- Carries a pair of coaxial rotors at the end of a drone's folding arm.
- Datum: inner end, on the boom's axis.
- Hinge: an octagonal socket 70.4 × 52.4 mm, 35 mm deep, glued, with M4 screws on both sides at 5 and 25 mm, 9 mm above and below the axis.
- On both sides, M4 screws 9 mm above and below the axis hold speed controllers (320 and 456 mm) and motor mounts (489 and 525 mm).
- The screws engage 5 mm threaded strips, bonded inside the side walls.
- Power leads run inside and leave on both sides at 287 mm, through grommets for 18 mm holes. A cable grip is held from below by two M3 screws at 245 mm, 13 mm each side of the axis.
- Loads: 490 N upward at 507 mm; an estimated twist of 120 N m each way.
- Outdoors; 240 a year, four per aircraft.

A closed section suits both loads and leaves a duct for the leads. I choose an octagon of 70 × 52 mm with an even 1.2 mm wall, extruded in 6063-T6, which presses well into thin walls. It is sawn to 539 mm, drilled in a jig and painted, with the first 35 mm and the whole bore masked: the hinge and the strips must be glued to clean, abraded metal, not to paint.

At the socket's mouth, thrust gives 490 × 0.472 = 231 N m. Over a modulus of about 4,000 mm³ that is 57 MPa, against a yield of about 170. The twist adds 120 / (2 × 3,230 mm² × 1.2 mm) = 15 MPa of shear in the plain wall.

The screw rows and lead holes are in the side flats. The 18 mm holes sit at mid-height, where bending is least. Twist still concentrates stress there, so the bonded strip must run past the hole and share it. The M4 holes are 4.5 mm and lie wholly on the flat. Two 3.4 mm holes in the underside hold the cable grip.

The part in FreeCAD (millimetres):

```python
"""Outer boom."""

from math import sqrt
import FreeCAD as App
import Part
from FreeCAD import Vector

ROTOR_R = 1000  # centre to rotor axis
FOLD_R = 478  # centre to folding joint
CLEAR = {3: 3.4, 4: 4.5, 5: 5.5, 6: 6.6}
BOOM_W, BOOM_H, BOOM_CUT, BOOM_CORNER = 70, 52, 12, 5.5
BOOM_WALL = 1.2  # so thin that the arms sway at 19 to 27 Hz, under the rotors' 34 to 43 Hz in hover
BOOM_END = 1032
ROW_Z = 9  # screw rows on the side flats
GROMMET_R = 780
BOOM_GROMMET = (18, 14, 23, 21)
SLEEVE_L = 50
SOCKET_L = 35
SLEEVE_SCREWS = (20, 40)
GRIP_SCREW_Y = 13
OUTER_GRIP_X = 260
SADDLE_SCREW_X = 18
ESC_R = 881
ESC_SCREW_X = 68
WEB = SLEEVE_L - SOCKET_L
Y = Vector(0, 1, 0)
Z = Vector(0, 0, 1)
BOTH = (-1, 1)


def bore(at, into, d, depth):
    """A hole from its mouth inward."""
    return Part.makeCylinder(d / 2, depth, Vector(*at), into)


def side_bores(stations, y, d, depth, rows=(-ROW_Z, ROW_Z)):
    """Rows of holes in both side flats of a piece that lies along the boom."""
    return [bore((x, s * y, z), Y * -s, d, depth) for s in BOTH for x in stations for z in rows]


def octagon(width, height, cut, radius, length):
    x, y = width / 2, height / 2
    corners = [(x, cut - y), (x, y - cut), (x - cut, y), (cut - x, y), (-x, y - cut), (-x, cut - y), (cut - x, -y), (x - cut, -y)]
    points = [Vector(0, *corner) for corner in corners]
    bar = Part.Face(Part.makePolygon(points + points[:1])).extrude(Vector(length, 0, 0))
    return bar.makeFillet(radius, [e for e in bar.Edges if e.BoundBox.XLength > length / 2])


def boom_section(length, grow=0.0):
    return octagon(BOOM_W + 2 * grow, BOOM_H + 2 * grow, BOOM_CUT + grow * (2 - sqrt(2)), BOOM_CORNER + grow, length)


OUTER_BOOM_L = BOOM_END - FOLD_R - WEB
ESC_STATIONS = (ESC_R - ESC_SCREW_X, ESC_R + ESC_SCREW_X)
SADDLE_STATIONS = (ROTOR_R - SADDLE_SCREW_X, ROTOR_R + SADDLE_SCREW_X)
OUTER_GRIP_BORES = [bore((OUTER_GRIP_X - WEB, s * GRIP_SCREW_Y, -BOOM_H / 2), Z, CLEAR[3], BOOM_WALL) for s in BOTH]
OUTER_BOOM_BORES = (side_bores([x - WEB for x in SLEEVE_SCREWS] + [r - FOLD_R - WEB for r in ESC_STATIONS + SADDLE_STATIONS], BOOM_W / 2, CLEAR[4], BOOM_WALL)
                    + side_bores([GROMMET_R - FOLD_R - WEB], BOOM_W / 2, BOOM_GROMMET[0], BOOM_WALL, rows=[0]) + OUTER_GRIP_BORES)

bar = boom_section(OUTER_BOOM_L).cut(boom_section(OUTER_BOOM_L, -BOOM_WALL))

result = bar.cut(OUTER_BOOM_BORES)
Part.show(result)
```
